Design the upright surface at each wing tip of a tailless drone; it keeps the aircraft pointing forward. The same piece must fit left and right, and a broken one should be replaced in a minute. 800 a year, in full sun.

Datum: the wing tip's trailing edge and flat underside, y aft, z up, in mm. The tip is 120 long and 14 thick, and offers two M3 threads at (-92, 6) and (-66, 6). The underside rides 27 above the ground at touchdown, and the piece must not catch in grass. An elevon ends 3 mm inboard of it and swings 12 up and down behind the trailing edge.

Side load in a slip at top speed: under 2 N.

With less than 2 N on it, the fin can be a plain flat plate. I cut it with a router from 2 mm ASA sheet, which stands sunlight and bends before it breaks. A laser would melt the edge and drive hydrogen cyanide out of this plastic. Flat, with straight-through holes, it turns over to serve either wing.

It is about 135 mm long and 45 mm high. Most of that stands above the wing, up to z = 35. Below the underside it reaches only 10 mm, which leaves 17 mm to the ground. The corners are rounded, with 7 mm at the lower front and more elsewhere, so the edge slides over grass and has no sharp point to snag or crack.

The plate covers the end of the wing, but for a few millimetres at the leading edge, and runs 13 mm past the trailing edge. It is flat on its inner side, so the elevon's 3 mm gap stays free.

Two 3.4 mm holes, 26 mm apart, take the screws. Two fixings stop it turning, and both are reached from outside.

The part in build123d (millimetres):

```python
"""Fin, drawn lying flat: x is the brief's y (aft), y is its z (height), and the thickness runs up from z = 0."""

from build123d import *

M3_CLEAR = 3.4
FIN_T = 2
FIN_CORNERS = ((14, -7, 10), (12, 25, 22), (-50, 37, 80), (-104, 25, 40), (-128, -10, 7), (-70, -10, 150))  # y, height, radius
FIN_KNOB = (-92, 6)  # y, height
FIN_SCREW = (-66, 6)


def rounded(*corners):
    """A polygon; a corner given as (x, y, r) is rounded."""
    with BuildSketch() as outline:
        Polygon(*[corner[:2] for corner in corners], align=None)
        for corner in corners:
            if len(corner) == 3:
                fillet(outline.vertices().sort_by_distance((*corner[:2], 0))[0], corner[2])
    return outline.sketch


with BuildPart() as fin:
    with BuildSketch():
        add(rounded(*FIN_CORNERS))
        with Locations(FIN_KNOB, FIN_SCREW):
            Circle(M3_CLEAR / 2, mode=Mode.SUBTRACT)
    extrude(amount=FIN_T)

result = fin.part
```
